Two of these hold the camera of a small quadcopter, one on each side, and the pilot sets height and angle by hand without tools.

Each sits on a knurled round post, 4 mm across, with 22 mm free between two decks. The posts are 21.4 mm apart. Cameras are 14 or 19 mm wide, and the same part must serve both. An M2 screw enters each side of the camera on a level axis across the craft, 6.5 to 8 mm behind the posts, and is its tilt pivot. A duct's rim passes 5.8 mm from the post's axis, on the side away from the camera.

The camera weighs up to 8 g; at 10 g that is 0.4 N on each part, which must not slip. The post can be reached from its end during assembly. Soft plastics cannot be printed here. We need 4,000 a year.

Hand adjustment without a clamp means friction, so the part is a closed collar that stretches over the post. TPU of 95 Shore A does this. The 3.8 mm bore is 0.2 mm under the post, about 5 % of stretch, and chamfered at both ends. At a modulus of about 50 MPa the collar presses on the post with about 1.2 MPa over 50 mm². With a friction of 0.3 I estimate 1.2 × 50 × 0.3 = 18 N of grip when new, and perhaps half of that once the plastic has relaxed, against the 0.4 N load. The grip is to be tested, and so is whether the pilot can still slide the collar by hand. The collar is 7.2 mm across and clears the duct's rim by 2.2 mm.

A flat ear, 1.8 mm thick, carries a 2.1 mm pivot hole 7.6 mm from the post's axis. Two parallel ears leave 21.4 − 1.8 = 19.6 mm, right for the wide camera. For the 14 mm one the collars turn in by 33°, and the ears bend back until they lie flat on its sides. A stiff plastic would not allow that.

The height of 4.6 mm leaves 17.4 mm of slide. The mould parts halfway up the collar, and a side pin forms the pivot hole.

CAD program (build123d, mm):

```python
"""Camera clip."""

from build123d import *

POST_D = 4
CLIP_H, COLLAR_D = 4.6, 7.2
CLIP_GRIP, CLIP_LEAD_IN = 0.2, 0.3  # the bore is so much smaller than the standoff, and chamfered
EAR_L, EAR_T, EAR_ROOT_R, EAR_CORNER = 10.8, 1.8, 2, 0.8
PIVOT_X, PIVOT_D = 7.6, 2.1

with BuildPart() as clip:
    with BuildSketch() as plan:
        Circle(COLLAR_D / 2)
        Rectangle(EAR_L, EAR_T, align=(Align.MIN, Align.CENTER))
        fillet(plan.vertices().filter_by_position(Axis.X, 0, COLLAR_D / 2), EAR_ROOT_R)
    extrude(amount=CLIP_H)
    fillet(clip.edges().filter_by(Axis.Y).group_by(Axis.X)[-1], EAR_CORNER)
    Hole((POST_D - CLIP_GRIP) / 2)
    chamfer(clip.edges(Select.LAST).filter_by(GeomType.CIRCLE), CLIP_LEAD_IN)
    # the camera's M2 pivot screw
    with Locations(Plane.XZ * Pos(PIVOT_X, CLIP_H / 2)):
        Hole(PIVOT_D / 2)

result = clip.part
```
